Twelve screws hold a robot's lower arm to its shoulder reducer, at the bottom of a round recess in the arm's outer face. Close that recess.

- Recess: 148 mm bore, 15 mm deep, flat floor, axis horizontal. There are no threads for a cover.
- On the floor: M10 cap screws on a 124 mm circle, evenly spaced. Heads are 16 mm across and 10 mm high. A grease plug in the middle lies flush.
- The outer face should end flush with the arm, as cables loop past it.
- It must stay in while the arm swings at 186°/s, yet come out without harm to its paint, using only a simple tool.
- Splashes may get behind it but must be able to drain.

Quantity: 400 a year.

With no threads to use, friction has to hold the cap. An O-ring of 2 mm cord sits in a groove round its rim. The groove's floor is 1.5 mm from the bore, so the ring is squeezed by a quarter.

The cap is turned from 6061 bar, light enough for that grip. Its skirt stands on the recess floor and is 15 mm high, which brings the face flush. The rim is 147.8 mm across, 0.2 mm under the bore.

Inside, the skirt measures 141 mm, against 140 mm over the screw heads. The face is 3 mm thick and leaves 12 mm over the floor for heads of 10 mm.

Four 4 mm holes, 6 mm in from the recess's edge, sit at the top, the bottom and the sides, each between two screw heads. They let air escape when the cap is pushed in, and as they are alike, it can go in at any quarter turn.

Two hooks in the side holes draw the cap out straight. A single hook, 68 mm off centre, would tilt a cap that is guided over only 13 mm, and jam it once friction passes 13 / (2 × 68) = 0.1, which dry metal and paint exceed. The top hole is no place for a hook, as the cables pass about 25 mm in front of it.

Water drains by the bottom hole. Its lower edge lies 0.5 mm above the skirt's inside, so no deeper puddle stays round the lowest heads; 10 mm in from the recess's edge, the hole would leave 4.5 mm.

The model, in OpenSCAD:

```openscad
// Shoulder cap. z = 0 is the recess's floor and z points out of the arm; -y is down when the arm stands upright.

$fn = 96;

LEAD = 0.8;  // lead-in of bores and spigots
OUTPUT_HIGH = 32;  // of the reducer, above its seat
LINK_GRIP = 14;  // of the link under the output screws
SEAT_2_Y = -85;
CAP_Y = -146;
FOOT_CAP_D = 148;
CAP_THICK = 3;
CAP_SKIRT = 3.5;
CAP_PLAY = 0.2;
CAP_GROOVE = [2.65, 1.5];
CAP_HOOK = [4, 6];  // holes for hooks: across, from the recess's edge
FOOT_RECESS = [FOOT_CAP_D, SEAT_2_Y - OUTPUT_HIGH - LINK_GRIP - CAP_Y];  // across, deep
eps = 0.01;

// A cap stands on the floor of its recess, over the screw heads, and an O-ring holds it there.
module cap_profile(recess) {
    d = recess[0];
    high = recess[1];
    r = (d - CAP_PLAY) / 2;
    root = d / 2 - CAP_GROOVE[1];
    low = (high - CAP_GROOVE[0]) / 2;
    top = (high + CAP_GROOVE[0]) / 2;
    polygon([
        [0, high], [r - 0.5, high], [r, high - 0.5],
        [r, top], [root, top], [root, low], [r, low],
        [r, LEAD], [r - LEAD, 0], [d / 2 - CAP_SKIRT, 0],
        [d / 2 - CAP_SKIRT, high - CAP_THICK], [0, high - CAP_THICK]
    ]);
}

// Hooks in the two side holes pull the cap out straight; the lowest hole lets water out.
module cap_hooks(recess) {
    for (angle = [0 : 90 : 270])
        rotate([0, 0, angle])
            translate([recess[0] / 2 - CAP_HOOK[1], 0, recess[1] - CAP_THICK - eps])
                cylinder(d = CAP_HOOK[0], h = CAP_THICK + 2 * eps);
}

difference() {
    rotate_extrude($fn = 360) cap_profile(FOOT_RECESS);
    cap_hooks(FOOT_RECESS);
}
```
